A heavy machine head slides up and down a cast-iron column on a dovetail. One flank needs an adjustable strip that takes up play and wear, and through which the head is locked.

- Dovetail: 60 degree flanks, 22 mm deep, its sharp edges cut off over the outermost 2 mm. The head's flank runs parallel, 10.5 mm away measured level across the column.
- The head's groove is 487 mm long. Datum: its lower end.
- Six M8 screws with flat ends enter level from the side, at mid-depth of the dovetail, at heights of 30, 135, 240, 275, 345 and 450 mm. The one at 275 mm is the locking lever.
- The head moves 200 mm at 6 mm/s, greased. At full lift only the lowest 290 mm is on the column.
- The strip must travel with the head.
- 200 a year.

Cast iron on greased cast iron wears slowly and can be scraped to fit, so the strip is milled from GJL-300, ground, and its running face scraped.

Its section is a parallelogram that follows both flanks. It is 10 mm thick measured level, which leaves about half a millimetre for adjustment. The running face is 24 mm wide, so it spans 20.8 mm of the dovetail's 22 mm depth and touches neither root nor tip. As the flank ends 2 mm before the tip, the face bears on 19.4 mm of depth and overhangs the flank by 1.4 mm. At 472 mm it nearly fills the groove, and the screws at 30 and 450 mm press close to its ends.

The screws come in level, but the strip's back slopes by 30 degrees. On a plain back their tips would slide and push the strip sideways. Each therefore gets a flat-bottomed seat, 8.5 mm across and square to the screw. The seats also carry the strip along with the head, so it needs no end stops. At least 2.7 mm of iron stays beneath them.

The part in OpenSCAD (millimetres):

```openscad
// Gib, lying down. It runs on its face at z = 0, and x is the height over the groove's lower end.

$fn = 96;

WALL = 16;
ARM_FACE = 110;
DOVETAIL_ROOT = 62;
DOVETAIL_DEPTH = 22;
DOVETAIL_ANGLE = 60;
GIB_T = 10;
SLIDE_PLAY = 0.04;
GIB_Y = ARM_FACE - DOVETAIL_DEPTH / 2;
GIB_L = 472;
GIB_SEAT_X = 74;
GIB_SEAT_D = 8.5;
GIB_SCREW_ZS = [30, 135, 240, 345, 450];  // three screws and the lock stay on the dovetail at full lift
HEAD_LOCK_Z = 275;

// Half the width of the column's dovetail at y.
function dovetail_x(y, off = 0) =
    DOVETAIL_ROOT + (ARM_FACE - y) / tan(DOVETAIL_ANGLE) + off;

GIB_HALF = 12;
GIB_THICK = GIB_T * sin(DOVETAIL_ANGLE);
GIB_LEAN = GIB_T * cos(DOVETAIL_ANGLE);
GIB_SEAT_FLOOR = GIB_SEAT_X - dovetail_x(GIB_Y, SLIDE_PLAY);  // along the leaning axis of the seat

module gib_bar() {
    rotate([90, 0, 90])
        linear_extrude(GIB_L)
            polygon([
                [-GIB_HALF, 0],
                [GIB_HALF, 0],
                [GIB_HALF + GIB_LEAN, GIB_THICK],
                [GIB_LEAN - GIB_HALF, GIB_THICK]
            ]);
}

// A blind seat for a screw's tip, parallel to the leaning sides.
module gib_seat() {
    rotate([DOVETAIL_ANGLE - 90, 0, 0])
        translate([0, 0, GIB_SEAT_FLOOR])
            cylinder(d = GIB_SEAT_D, h = WALL);
}

difference() {
    gib_bar();
    for (x = concat(GIB_SCREW_ZS, [HEAD_LOCK_Z]))
        translate([x, 0, 0])
            gib_seat();
}
```
